- Where it works: under the 1.5 mm aluminium deck of a robot, round the opening through which two battery packs are lifted.
- What it does: gives the hatch's screws their threads, and keeps the thin deck from sagging away from the hatch's foam seal.
- Datum: the centre of the opening, which is 196 x 145 with 5 mm corners.
- Seal on top of the deck: 16 wide along the short sides of the opening and 14 along the long ones, squeezed by a third.
- Eight M4 hand screws: at the corners, 106 across and 79.5 along from the centre, and midway between them.
- The packs pass with about 1 mm to spare at one edge, so nothing may stand into the opening.
- No water may enter through the threads.
- Quantity: 40 a year.

The deck alone would bow between screws up to 106 apart, and the foam would lose its squeeze there. A 3 mm frame bonded beneath makes 4.5 mm of metal, which is (4.5/1.5)³ = 27 times as stiff. Thickening the whole deck would add that weight everywhere.

It is a flat ring of 5052, the deck's own alloy, so both grow alike and the bond isn't strained by warmth. Laser cutting makes outline, opening and holes in one go.

The opening matches the deck's, so the packs can't catch. The outside is 232 x 177, 2 mm beyond the seal all round, which backs the foam's full width. Eight 5.4 holes take press-in nuts with closed ends, which keep water out of the hull. The adhesive seals the rest.

The part in OpenSCAD (millimetres):

```openscad
// Hatch frame. The centre of the opening lies at x = 0, y = 112.5, and the face at z = 3 is bonded to the deck.

$fn = 96;
eps = 0.01;

HATCH = [98, 40, 185];  // half width, front, rear
HATCH_RIM = [16, 14];
HATCH_CORNER = 5;
HATCH_FRAME_T = 3;
HATCH_FRAME_OVER = 2;
HATCH_SCREWS = [
    for (i = [-1, 0, 1], j = [-1, 0, 1])
        if (i != 0 || j != 0)
            [i * (HATCH[0] + HATCH_RIM[0] / 2),
             (HATCH[1] + HATCH[2]) / 2 + j * (HATCH[2] - HATCH[1] + HATCH_RIM[1]) / 2]
];
BLIND_NUT_HOLE = 5.4;

HATCH_COVER = [HATCH[0] + HATCH_RIM[0], HATCH[1] - HATCH_RIM[1], HATCH[2] + HATCH_RIM[1]];


module panel(x0, x1, y0, y1, r) {
    offset(r = r)
        translate([x0 + r, y0 + r])
            square([x1 - x0 - 2 * r, y1 - y0 - 2 * r]);
}


// Holes through the frame's full thickness.
module drill(points, d, depth) {
    for (p = points)
        translate([p[0], p[1], -eps])
            cylinder(d = d, h = depth + 2 * eps);
}


// Bonded under the deck, it carries the hatch's nuts and keeps the deck's edge up against the gasket.
module hatch_frame() {
    half = HATCH_COVER[0];
    front = HATCH_COVER[1];
    rear = HATCH_COVER[2];
    over = HATCH_FRAME_OVER;

    difference() {
        linear_extrude(HATCH_FRAME_T)
            panel(-half - over, half + over, front - over, rear + over, 6);
        translate([0, 0, -eps])
            linear_extrude(HATCH_FRAME_T + 2 * eps)
                panel(-HATCH[0], HATCH[0], HATCH[1], HATCH[2], HATCH_CORNER);
        drill(HATCH_SCREWS, BLIND_NUT_HOLE, HATCH_FRAME_T);
    }
}


hatch_frame();
```
